An electronics box on a spraying drone is a four-sided wall, closed by a flat plate at each end. Rain and wash water must stay out of both joints. The wall's end faces measure 178 x 120 mm outside, with 3 mm corner radii; the rim is 5 mm wide and thickens to 13 mm square pads in the corners. On each pad, centred 82.5 and 53.5 mm from the box's middle, stands a round stop 7 mm across and 2 mm high, with an M3 screw through it. The plates are drawn down onto the stops. Upper plates come off for service, and the seal should then stay on the wall. Each box has two such joints: 240 seals a year.

Four small screws can't squeeze solid rubber evenly over a 178 mm side, so I choose soft closed-cell EPDM foam. It doesn't soak up water, and its adhesive back keeps it on the wall when a plate is lifted.

The foam is 3 mm thick. The stops halt the plate at 2 mm, so it is always squeezed by a third, however hard the screws are turned.

It is laser-cut in one piece, because a joint in the strip would be the first place to leak. The outline follows the 5 mm rim and the corner pads. Holes of 7.4 mm leave 0.2 mm round each stop; foam therefore surrounds every screw and none is trapped between stop and plate.

The part in CadQuery (millimetres):

```python
"""Box gasket."""

import cadquery as cq

BOX_L = 178
BOX_W = 120
BOX_CORNER = 3
BOX_RIM = (5, 4)
BOX_PAD = (13, 10)
BOX_STOP_D = 7
BOX_GASKET_T = 3
CORNER_HOLES = [(x * (BOX_L - BOX_PAD[0]) / 2, y * (BOX_W - BOX_PAD[0]) / 2) for x in (-1, 1) for y in (-1, 1)]

pads = (
    cq.Workplane("XY")
    .rarray(BOX_L, BOX_W, 2, 2)
    .rect(2 * BOX_PAD[0], 2 * BOX_PAD[0])
    .extrude(BOX_GASKET_T)
    .edges("|Z")
    .fillet(5)
)

room = (
    cq.Workplane("XY")
    .rect(BOX_L - 2 * BOX_RIM[0], BOX_W - 2 * BOX_RIM[0])
    .extrude(BOX_GASKET_T)
    .cut(pads)
)

gasket = (
    cq.Workplane("XY")
    .rect(BOX_L, BOX_W)
    .extrude(BOX_GASKET_T)
    .edges("|Z")
    .fillet(BOX_CORNER)
    .faces(">Z")
    .workplane(origin=(0, 0, 0))
    .pushPoints(CORNER_HOLES)
    .hole(BOX_STOP_D + 0.4)
    .cut(room)
)

result = gasket
```
